A fishing reel's crank arm needs a seat on its shaft, and the shaft's bearing bush needs cover from salt spray. One turning part does both.

Distances are from the shaft's shoulder, outward positive.
- Shaft: 420 stainless, 11.93 mm diameter, with two flats 10.04 mm apart from the shoulder outward. The flats are square to the arm's length.
- Arm: its underside sits at +3.9 mm, and a nut clamps it.
- Bush: fixed, phosphor bronze, 15 mm outside, ending at −0.1 mm. Its end, through this part, is all that stops the shaft from sliding inward. It stands out of a fixed boss whose face is at −3.1 mm.
- A 24 mm knob stands beside it, on an axis 23.8 mm away.
- Load: 200 N sideways on the grip, square to the arm's length, 50.5 mm outward of the arm's underside.
- 3,000 a year.

The part has to turn with the shaft, carry the arm, stop the shaft from sliding inward and shield the bush. I make it a shallow cup in 420 stainless, turned from bar, with a flatted hole broached through, and then hardened to about 50 HRC.

The web is 3.9 mm thick, which puts the arm at its level. Its underside runs 0.1 mm off the bush's end and meets it when the crank is pushed in. The hole is 12.05 mm with flats 10.14 mm apart, 0.1 mm over the shaft's.

The skirt reaches down 2.7 mm and ends 0.4 mm above the boss. Its 16 mm bore leaves 0.5 mm round the bush, so spray must turn a corner to get in.

The outside is 19 mm, well clear of the knob. It matters for tilt: 200 N × 50.5 mm is 10.1 N·m, and at the 9.2 mm edge of the chamfered face that is 1.1 kN for the nut to hold the arm on the collar. The weak point is underneath, where the web rests on two shaft lands only 0.9 mm wide. With flats square to the arm's length, they reach just 3.1 mm to either side of the axis in the direction of the push, so there the nut needs 200 N × 54.4 mm / 3.1 mm, or 3.5 kN. On the lands' 7.6 mm² that is about 455 MPa, and annealed 316 yields at about 205 MPa: such a seat gives and the arm works loose.

So I ask the designers of shaft and arm to turn their flats a quarter, to lie along the arm. The collar, round outside, just turns with them and is drawn so. That puts the lands 5.4 mm out on the sides that the push tips toward, where the nut needs 200 N × 54.4 mm / 5.4 mm, or 2.0 kN. I also ask for the shaft to be hardened to about 50 HRC, like the collar: its lands bear the same pressure as the web, and annealed 420 yields at about 345 MPa. With the nut at 3 kN the loaded land then carries 2.5 kN, or 660 MPa, about half the hardened steel's yield.

In salt spray 420 rusts sooner than 316, so the collar is polished and passivated after hardening.

The part in FreeCAD (millimetres):

```python
"""Crank collar, of 420 stainless hardened to about 50 HRC. Keyed and clamped under the arm as its seat; its skirt overlaps the bush against spray."""

import FreeCAD as App
import Part
from FreeCAD import Vector

BOSS_Z = 44
ARM_Z = 51
COLLAR_D = 19
CRANK_D = 12
CRANK_FLATS = 10
BUSH_D = 15
BUSH_END_Z = 47
COLLAR_Z = BUSH_END_Z + 0.1


def double_d(d, across, length):
    flats = Part.makeBox(d + 1, across, length, Vector(-(d + 1) / 2, -across / 2, 0))  # along x, as the arm lies
    return Part.makeCylinder(d / 2, length).common(flats)


def crank_hole(length):
    return double_d(CRANK_D + 0.05, CRANK_FLATS + 0.14, length)


skirt, length = BOSS_Z + 0.3 - BUSH_END_Z, ARM_Z - COLLAR_Z
bush_recess = Part.makeCylinder(BUSH_D / 2 + 0.5, -skirt, Vector(0, 0, skirt))

collar = Part.makeCylinder(COLLAR_D / 2, length - skirt, Vector(0, 0, skirt))
rims = [e for e in collar.Edges if isinstance(e.Curve, Part.Circle)]
collar = collar.makeChamfer(0.3, rims)

result = collar.cut(bush_recess).cut(crank_hole(length))
Part.show(result)
```
